The tool flange of a welding robot's wrist turns in a crossed roller bearing. This part holds the grease seal in front of that bearing and passes the clamping force to the bearing's outer ring.

Depths are from the housing's front face:
- recess 88 mm across and 3.5 mm deep;
- behind it the bearing, 40 x 65 x 10, whose front face lies 3 mm deep;
- on the front face a steel retaining plate, 4.76 mm thick, with an 82 mm hole and four M5 screws;
- the flange, 55 mm across, turns through the middle; from 10 mm ahead of the face it must stay bare for a gauge hole.

The seal is a standard 55 x 68 x 8. The outer ring must be held without play. Grease inside, welding dust outside. 150 a year.

One stepped ring does both jobs. Its rim, 87.9 mm across, centres in the 88 mm recess and is trapped under the retaining plate. Its nose, 81 mm across, passes the plate's 82 mm hole and holds the seal in a 68 mm bore, 8 mm deep.

The clamping depends on one length. The rim is 3.15 mm thick where the bearing lies 3 mm deep, so it stands 0.15 mm proud of the housing. The plate therefore lands on the ring first and presses it on the bearing. The recess is 3.5 mm deep, which leaves 0.5 mm behind the rim, so it can't seat on the housing instead.

Behind the seal an inner lip with a 58 mm bore stops the seal and bears on the outer ring, 1.5 mm clear of the turning flange. The nose ends 8 mm ahead of the housing, short of the gauge hole.

Every surface is round, so it is turned in two chuckings, from aluminium.

The model, in CadQuery:

```python
"""Seal carrier. The housing's front face is z = -82; depths into the housing run toward +z, and the nose points to -z."""

import cadquery as cq

LEAD_IN = 0.5

PILOT = 3
WRIST_FOOT = -82
FLANGE_SEAL = (55, 68, 8)
CARRIER_D = 88
NIP = 0.15
CARRIER_FOOT = WRIST_FOOT - NIP
BEARING_Z = WRIST_FOOT + PILOT

NOSE_Z = WRIST_FOOT - FLANGE_SEAL[2]
SEAL_R = FLANGE_SEAL[1] / 2
NOSE_R = 81 / 2
CARRIER_R = (CARRIER_D - 0.1) / 2
BORE_R = 58 / 2

# A turned profile (radius, z), anticlockwise, with a lead-in at each outside corner
SEAL_CARRIER = [
    (SEAL_R, NOSE_Z + LEAD_IN),
    (SEAL_R + LEAD_IN, NOSE_Z),
    (NOSE_R - LEAD_IN, NOSE_Z),
    (NOSE_R, NOSE_Z + LEAD_IN),
    (NOSE_R, CARRIER_FOOT),
    (CARRIER_R - LEAD_IN, CARRIER_FOOT),
    (CARRIER_R, CARRIER_FOOT + LEAD_IN),
    (CARRIER_R, BEARING_Z - LEAD_IN),
    (CARRIER_R - LEAD_IN, BEARING_Z),
    (BORE_R + LEAD_IN, BEARING_Z),
    (BORE_R, BEARING_Z - LEAD_IN),
    (BORE_R, WRIST_FOOT + LEAD_IN),
    (BORE_R + LEAD_IN, WRIST_FOOT),
    (SEAL_R, WRIST_FOOT),
]

carrier = cq.Workplane("XZ").polyline(SEAL_CARRIER).close().revolve(360, (0, 0), (0, 1))

result = carrier
```
